In a robot's wrist, a servo motor's shaft is too short to reach the gear plane, yet it has to drive an idler of module 2 with 90 teeth, 117 mm away. From the motor's seat the 22 mm shaft ends at 42 mm, with a 6 × 6 mm key between 10 and 39 mm, while the idler's teeth lie from 68 to 86 mm and a lid closes the room at 91 mm. The motor peaks at 45 N m and reaches 3,000 rpm, the gear goes in on the motor's shaft through an opening 70 mm across, and the yearly need is 2,500.

The difficulty is the gap: the middle of the teeth lies 34 mm beyond the shaft's end. I let the gear's own hub bridge it, as a sleeve 38 mm across from 6 to 67 mm, with the teeth from there to 85 mm.

The tooth count follows from the distance: 2 × 117 / 2 − 90 = 27, so the tips are 58 mm across and pass the opening. At the peak, the tooth force is 45 / 0.027 = 1.7 kN. Over 34 mm it bends the hub with about 13 MPa, so the overhang is harmless to the hub. The motor feels it more. With the teeth's pressure angle of 20° the force is 1.8 kN, and it acts 76 mm from the seat: 135 N m, which bends the 22 mm shaft with about 130 MPa. Heat-treated shaft steel bears that at the peaks, but whether the front bearing does is open: the motor's maker must allow 1.8 kN at 76 mm, or supply a stronger bearing, before the motor is ordered. Over the keyway 5 mm of wall remain.

The bore runs straight through at 22 mm, which lets the keyway be broached in one stroke and the bore be ground from end to end. 16MnCr5 is hobbed and then case-hardened for wear. The finished pinion is shrunk on hot, which spares the motor's bearings.

The part in CadQuery (millimetres):

```python
"""Pinion 5."""

from math import acos, cos, degrees, pi, radians, sin, tan
import cadquery as cq

LEAD_IN = 0.8
MODULE, TEETH, SHIFT, BACKLASH = 2, 27, 0, 0.12
PRESSURE_ANGLE = 20
SHAFT = 22
KEY = (6, 6, 3.5)  # DIN 6885: width, height, depth in the shaft
HUB = 38
TIP = MODULE * (TEETH + 2 + 2 * SHIFT)
Z0, SHOULDER, Z1 = 6, 67, 85


def polar(r, angle):
    return r * cos(radians(angle)), r * sin(radians(angle))


def involute(base, r):
    a = acos(min(base / r, 1))
    return tan(a) - a


def teeth(plane):
    """The outline of an involute spur gear, with a tooth on +x."""
    pitch = MODULE * TEETH / 2
    base, top, root = pitch * cos(radians(PRESSURE_ANGLE)), TIP / 2, TIP / 2 - 2.25 * MODULE
    thick = MODULE * (pi / 2 + 2 * SHIFT * tan(radians(PRESSURE_ANGLE))) - BACKLASH
    step = 360 / TEETH
    middle = (base + top) / 2

    def at(k, r, hand):
        half = degrees(thick / 2 / pitch + involute(base, pitch) - involute(base, r))
        return polar(r, k * step + hand * half)

    outline = plane.moveTo(*at(0, root, -1))
    for k in range(TEETH):
        if k:
            outline = outline.lineTo(*at(k, root, -1))
        outline = (
            outline.lineTo(*at(k, base, -1))
            .threePointArc(at(k, middle, -1), at(k, top, -1))
            .lineTo(*at(k, top, 1))
            .threePointArc(at(k, middle, 1), at(k, base, 1))
            .lineTo(*at(k, root, 1))
        )
    return outline.close()


# turned blank, with a lead-in on each edge
hub, rim, bore = HUB / 2, (TIP + 0.1) / 2, SHAFT / 2
blank = (
    cq.Workplane("XZ")
    .polyline([
        (hub - LEAD_IN, Z0),
        (hub, Z0 + LEAD_IN),
        (hub, SHOULDER),
        (rim - LEAD_IN, SHOULDER),
        (rim, SHOULDER + LEAD_IN),
        (rim, Z1 - LEAD_IN),
        (rim - LEAD_IN, Z1),
        (bore + LEAD_IN, Z1),
        (bore, Z1 - LEAD_IN),
        (bore, Z0 + LEAD_IN),
        (bore + LEAD_IN, Z0),
    ])
    .close()
    .revolve(360, (0, 0, 0), (0, 1, 0))
)

# tooth gaps
face_width = Z1 - SHOULDER
gear = teeth(cq.Workplane("XY", origin=(0, 0, SHOULDER))).extrude(face_width)
gaps = (
    cq.Workplane("XY", origin=(0, 0, SHOULDER))
    .circle(TIP / 2 + 2)
    .extrude(face_width)
    .cut(gear)
)

# keyway
width, height, deep = KEY
keyway_top = SHAFT / 2 - deep + height + 0.3
keyway = cq.Workplane("XY").center(keyway_top / 2, 0).rect(keyway_top, width).extrude(Z1 + 5)

result = blank.cut(gaps).cut(keyway)
```
